Four of these turn the propellers of each toy quadcopter, 400,000 a year. Heights are from the arm's underside, in mm.

- Two plain bushes with 1.54 bores: z 1.35 to 3.35 and z 10.15 to 12.15.
- Between them a plastic gear, with its hub from z 3.5 to 10.07, is fixed to the shaft first.
- The shaft's top then passes the upper bush, and a plastic propeller hub is pressed on from z 13.5 up. A screw in that hub reaches down to z 17.6.
- The gear's and hub's bores will be made to suit.
- The lower end may not stand out of the underside.
- Torque 9 mN·m at its peak, 1.2 N sideways from the gear, 0.5 N of lift; up to 9,400 rpm.
- No corrosion in a damp cupboard.

The difficulty is grip. Plastic hubs need a knurl to hold on, yet the upper knurl must pass through a 1.54 mm bore. I make the running diameter 1.5 mm and reduce the tip to 1.4 mm above z 13.65, so that the raised knurl there can still pass. The gear's knurl lies from z 5 to 9, between the bushes, and never enters one.

Ground, hard-drawn 304 wire already has the running surface and doesn't rust indoors. Cut a little short of 15.8 mm, it grows to length as its tip is reduced and its ends are pointed in a die; then the knurls are rolled. That wastes less than turning.

The shaft runs from z 1.1, inside the arm, to 16.9, 0.7 mm short of the screw. Peak torsion in the tip is 16 x 9 / (π x 1.4³) = 17 MPa, which the wire bears easily.

CAD program (build123d, mm):

```python
"""Rotor shaft. Knurled under the gear, and under the hub on a thinner tip, whose knurl passes the upper bush.

The knurls, from z 5 to 9 and from z 13.9 to 16.6, are drawn smooth.
"""

from build123d import *

SHAFT_D = 1.5
SHAFT_Z = (1.1, 16.9)
SHAFT_TIP_D = 1.4
HUB_STEM_Z = 13.5
AHEAD = Plane.XZ  # sketches in x and z


def shaft_profile():
    (low, high), r, tip, point = SHAFT_Z, SHAFT_D / 2, SHAFT_TIP_D / 2, 0.2
    return [(0, low), (r - point, low), (r, low + point), (r, HUB_STEM_Z - 0.05), (tip, HUB_STEM_Z + 0.15), (tip, high - point), (tip - point, high), (0, high)]


with BuildPart() as shaft:
    with BuildSketch(AHEAD):
        Polygon(*shaft_profile(), align=None)
    revolve(axis=Axis.Z)

result = shaft.part
```
